A linear axis has a long slot in its top through which the table's neck travels. I need the strip that keeps chips out. Distances y run along the axis from the outer face of its end plate; z is from the bed.

The slot is 96 wide in a deck at z 58. Magnet strips, 3 wide, lie flush in the deck at x ±51. Both ends of the strip are clamped, at y 7 and 962, in pockets that end at y 4 and 965 and narrow to 113.4 wide. Their floors fall from z 58 there to 57.6 at their mouths, y 12 and 952; the deck runs from y 50 to 928.

The strip runs through the table in a channel 108 wide. Rollers 75 mm either side of the table's middle lift it, and it slides under a cover at z 74.75. Guides at 102 to 107 mm from the middle bring it down to the deck again. The table makes 700 mm strokes at up to 600 mm/s for years.

Dust, small chips and a little grease are present. 3,000 axes a year.

The strip has to be magnetic, springy and rustproof, which points to full-hard 301 stainless steel. It is cut flat from rolled strip; the bends are only its elastic lie.

At 106 mm wide it overlaps each side of the slot by 5 mm and covers the magnet strips. It still has 3.7 mm to spare at either side in the end pockets, and 1 mm in the table's channel, which is the tightest place.

Thickness decides its life. Between guide and cover it climbs 16.7 mm in about 68, with radii near 40 mm at the foot and 100 at the crest. At 0.1 mm the foot bends at 180,000 x 0.1 / (2 x 40) = 225 MPa, under half the yield of full-hard strip. At 0.2 mm the stress would double, and the strip would be eight times as stiff for the magnets to pull down.

The surface is polished to slide easily. Wear on the guides has to be tested.

The model, in FreeCAD:

```python
"""Seal band."""

import math
import FreeCAD as App
import Part
from FreeCAD import Vector

END_PLATE_T = 12
END_HOUSING_L = 38
BODY_L = 878
BODY_Y = END_PLATE_T + END_HOUSING_L
MOTOR_HOUSING_Y = BODY_Y + BODY_L
TABLE_L = 154
CAP_L = 33  # a cap on each end of the table
TABLE_Y = 631
DECK_Z = 58
SMALL_R = 0.5
HOUSING_DECK_Z = 57.6
STEP_Y = 24  # mouth of the pocket at the motor end, from MOTOR_HOUSING_Y
LID_Z = 75
TAPE_T = 0.25
BAND_W = 106
BAND_T = 0.1  # full-hard strip, which is magnetic; it bends at under half its yield
BAND_FOOT_R, BAND_CREST_R = 40, 100  # as it springs under a shoe and over the rollers
BAND_RUN_OUT = 8  # from a clamp's middle it keeps the slope of the end pocket's floor so far, then rises to the body's deck
ROLLER_D = 10
ROLLER_Z = 64.5
ROLLER_BORE = 4
ROLLER_Y = (TABLE_L - ROLLER_BORE) / 2
CLAMP_W = 5
CLAMP_YS = (7, 962)
BAND_SLOT_DROP = DECK_Z - HOUSING_DECK_Z
END_SLOT_END = CLAMP_YS[0] - CLAMP_W / 2 - SMALL_R  # a clamp that is pushed home lies under its screws
BAND_SLOT_END = CLAMP_YS[1] - MOTOR_HOUSING_Y + CLAMP_W / 2 + SMALL_R  # in the motor housing
SLOT_FLOORS = [(END_SLOT_END, END_PLATE_T), (MOTOR_HOUSING_Y + BAND_SLOT_END, MOTOR_HOUSING_Y + STEP_Y)]  # y of each end pocket's end and mouth
CAP_WALL = 2.2
CAP_NOSE_Y = CAP_L - 0.5
CAP_ROOM_Y = CAP_NOSE_Y - CAP_WALL
SHOE_T = 5
SHOE_R = 2.5
SHOE_GAP = 0.7  # so that it never pinches the band on the deck
CLAMP_BEDS = [
    App.Placement(Vector(0, end, DECK_Z), App.Rotation(Vector(1, 0, 0), math.degrees(math.atan(BAND_SLOT_DROP / (end - mouth)))))
    * App.Placement(Vector(0, y - end, 0), App.Rotation())
    for y, (end, mouth) in zip(CLAMP_YS, SLOT_FLOORS)
]


def arc_run(radius, rise):
    """How far an arc runs from where it is level until it has risen so much."""
    return math.sqrt(rise * (2 * radius - rise))


def band_path():
    """Corners (y, z, radius) of the band's middle plane, with the table as drawn: on the end pockets' floors, under the shoes, over the rollers and along the slide tapes."""
    top, both = LID_Z - TAPE_T - BAND_T, BAND_FOOT_R + BAND_CREST_R
    crest = ROLLER_Y - arc_run(BAND_CREST_R - (BAND_T + ROLLER_D) / 2, top - ROLLER_Z - ROLLER_D / 2)
    foot = TABLE_L / 2 + CAP_ROOM_Y - SHOE_T + SHOE_R + arc_run(BAND_FOOT_R - BAND_T / 2 - SHOE_R, SHOE_GAP)
    centres = (foot - crest, both - top + DECK_Z)
    half_slope = (math.atan2(*centres) - math.acos(both / math.hypot(*centres))) / 2
    slope = [(crest + BAND_CREST_R * math.tan(half_slope), top, BAND_CREST_R), (foot - BAND_FOOT_R * math.tan(half_slope), DECK_Z, BAND_FOOT_R)]
    hump = [(TABLE_Y + s * y, z, radius) for s in (-1, 1) for y, z, radius in slope[::s]]
    ends = []
    for bed, inward, deck_y in zip(CLAMP_BEDS, (1, -1), (BODY_Y, MOTOR_HOUSING_Y)):
        tip, low = [bed.multVec(Vector(0, inward * y, 0)) for y in (-CLAMP_W / 2, BAND_RUN_OUT)]
        ends.append([(tip.y, tip.z, 0), (low.y, low.z, BAND_CREST_R), (deck_y - inward * 1.5, DECK_Z, BAND_CREST_R)])
    return [(y, z + BAND_T / 2, radius) for y, z, radius in ends[0] + hump + ends[1][::-1]]


def band_side(corners, offset):
    """Lines and arcs of the band's profile, so far above its middle plane."""
    points = [Vector(-BAND_W / 2, y, z) for y, z, _ in corners]
    normals = []
    for a, b in zip(points, points[1:]):
        normals.append(Vector(0, a.z - b.z, b.y - a.y).normalize())
    edges = []
    start = points[0] + normals[0] * offset
    for i in range(1, len(corners) - 1):
        before, after = normals[i - 1], normals[i]
        radius = math.copysign(corners[i][2], before.cross(after).x)  # positive where the centre is above the band
        centre = points[i] + (before + after) * (radius / (1 + before.dot(after)))
        middle = (before + after).normalize()
        a, m, b = [centre + n * (offset - radius) for n in (before, middle, after)]
        edges += [Part.LineSegment(start, a).toShape(), Part.Arc(a, m, b).toShape()]
        start = b
    edges.append(Part.LineSegment(start, points[-1] + normals[-1] * offset).toShape())
    return edges


corners = band_path()
bottom = band_side(corners, -BAND_T / 2)
top = band_side(corners, BAND_T / 2)
first_end = Part.makeLine(bottom[0].Vertexes[0].Point, top[0].Vertexes[0].Point)
last_end = Part.makeLine(bottom[-1].Vertexes[-1].Point, top[-1].Vertexes[-1].Point)
profile = Part.Wire(bottom + [last_end] + top[::-1] + [first_end])
band = Part.Face(profile).extrude(Vector(BAND_W, 0, 0))

result = band
Part.show(result)
```
